Staff reach a robot's controls through a window in its removable rear shell. This part holds them on the frame, so the shell comes off without a lead.

- Datum: the robot's vertical axis and the floor.
- Window: 104 mm wide, 84 mm high, leaning about 22° to face slightly upward. On the shell's inner face its centre is about 137 mm behind the axis and 312 mm up. A foam gasket, 5 mm wide and 3 mm thick, seals round it at 2 mm.
- Frame: upright flange 126 mm behind the axis, with two M4 threads 80 mm apart, 239 mm up. A shell rib below it ends at 230 mm.
- To carry: 50 mm fan (M3 holes on a 40 mm square), snap-in rocker switch (19.4 x 13 mm), toggle switch with M12 bush, charging socket with 8 mm barrel.
- Load: 30 N on any control. Fingers must not reach the fan.
- Visible part; 300 a year.

The window leans and sits further out than the frame's flange, so the panel needs a foot, a step outwards and a leaning face. Two bends in 3 mm aluminium sheet give that in one piece, and it is painted to match the body.

The face is 114 mm wide and about 100 mm long. It lies 2 mm behind the shell's inner face, which squeezes the gasket by a third, and backs the gasket on all four sides. The foot starts at 232 mm, just above the shell's rib.

All openings are laser-cut. The fan blows through seven slots 3.5 mm wide, too narrow for a finger, with about 885 mm² open. The round holes for toggle and socket are 0.2 to 0.3 mm over size, for the paint.

A 30 N push on the toggle acts about 78 mm from the foot's screws: 2.3 N m, or 15 MPa across the foot's two holes.

The part in OpenSCAD (millimetres):

```openscad
// Service panel. It carries the fan, both switches and the charging socket on the frame, so that no lead ends on the rear half

$fn = 96;
eps = 0.01;

SIDES = [1, -1];  // the robot's left, then its right
CLEAR_3 = 3.4;  // clearance holes
CLEAR_4 = 4.5;
WALL = 3;
SERVICE_Z = 320;
SERVICE_SINK = 17;
SERVICE_R = 155.514;  // the body's radius at SERVICE_Z
SERVICE_LEAN = 22.456;  // the body's lean there, in degrees from upright

// the service panel stands on the frame, behind that window
PANEL_W = 114;
PANEL_ENDS = [-52, 48];
PANEL_T = 3;
PANEL_GAP = 2;
PANEL_FOOT_Z = 232;
PANEL_SCREWS = [80, 239];

SWITCH_CUTOUT = [19.4, 13];  // the panel cut-out of a 21 x 15 snap-in rocker, with room for the paint
FAN_AT = [-24, 14];
FAN_HOLES = 40;
FAN_SLOTS = [24, 38, 44, 46, 44, 38, 24];
SWITCH_AT = [-24, -27];
JACK_AT = [28, -27];
FREEWHEEL_AT = [28, 14];
TRAY_END = 126;

PANEL_SINK = SERVICE_SINK + WALL + PANEL_GAP;
BEND_R = 1.5 * PANEL_T;  // on the middle line; the inside radius is one thickness

// In the side view, as (y, z): out of the panel, and up along it
out = [cos(SERVICE_LEAN), sin(SERVICE_LEAN)];
up = [-sin(SERVICE_LEAN), cos(SERVICE_LEAN)];

function panel_point(v) = [SERVICE_R, SERVICE_Z] - (PANEL_SINK + PANEL_T / 2) * out + v * up;

function arc(centre, r, from, to, steps = 24) =
    [for (i = [0 : steps]) let (a = from + (to - from) * i / steps) centre + r * [cos(a), sin(a)]];

low = panel_point(PANEL_ENDS[0]);
high = panel_point(PANEL_ENDS[1]);
foot = TRAY_END + PANEL_T / 2;
knee_z = low[1] - (low[0] - foot) * tan(SERVICE_LEAN);
knee_centre = [foot + BEND_R, knee_z - BEND_R * tan((90 - SERVICE_LEAN) / 2)];
low_centre = low + BEND_R * (up - out);

// Up along the frame's flange, out square to the shell's window, and up behind it;
// one face of the sheet, set off from its middle line.
function panel_line(offset) = concat(
    [[foot + offset, PANEL_FOOT_Z]],
    arc(knee_centre, BEND_R - offset, 180, 90 + SERVICE_LEAN),
    arc(low_centre, BEND_R + offset, SERVICE_LEAN - 90, SERVICE_LEAN),
    [high + offset * out]
);

// The side view of the bent sheet
module bent_section() {
    front = panel_line(-PANEL_T / 2);
    back = panel_line(PANEL_T / 2);
    polygon(concat(front, [for (i = [len(back) - 1 : -1 : 0]) back[i]]));
}

// On the panel's outside: z points out of it, y up along it
module on_panel() {
    translate([0, SERVICE_R, SERVICE_Z])
        rotate([90 - SERVICE_LEAN, 0, 180])
            translate([0, 0, -PANEL_SINK])
                children();
}

module slot(length, width) {
    hull()
        for (side = SIDES)
            translate([side * (length - width) / 2, 0])
                circle(d = width);
}

module panel_openings() {
    translate(SWITCH_AT)
        square(SWITCH_CUTOUT, center = true);
    for (i = [0 : len(FAN_SLOTS) - 1])
        translate(FAN_AT + [0, 6.5 * (i - 3)])
            slot(FAN_SLOTS[i], 3.5);
    for (i = SIDES, k = SIDES)
        translate(FAN_AT + [i, k] * FAN_HOLES / 2)
            circle(d = CLEAR_3);
    translate(JACK_AT)
        circle(d = 8.2);
    translate(FREEWHEEL_AT)
        circle(d = 12.3);
}

module panel() {
    difference() {
        rotate([90, 0, 90])
            linear_extrude(PANEL_W, center = true)
                bent_section();
        on_panel()
            translate([0, 0, -PANEL_T - eps])
                linear_extrude(PANEL_T + 2 * eps)
                    panel_openings();
        for (side = SIDES)
            translate([side * PANEL_SCREWS[0] / 2, TRAY_END - eps, PANEL_SCREWS[1]])
                rotate([-90, 0, 0])
                    cylinder(d = CLEAR_4, h = PANEL_T + 2 * eps);
    }
}

panel();
```
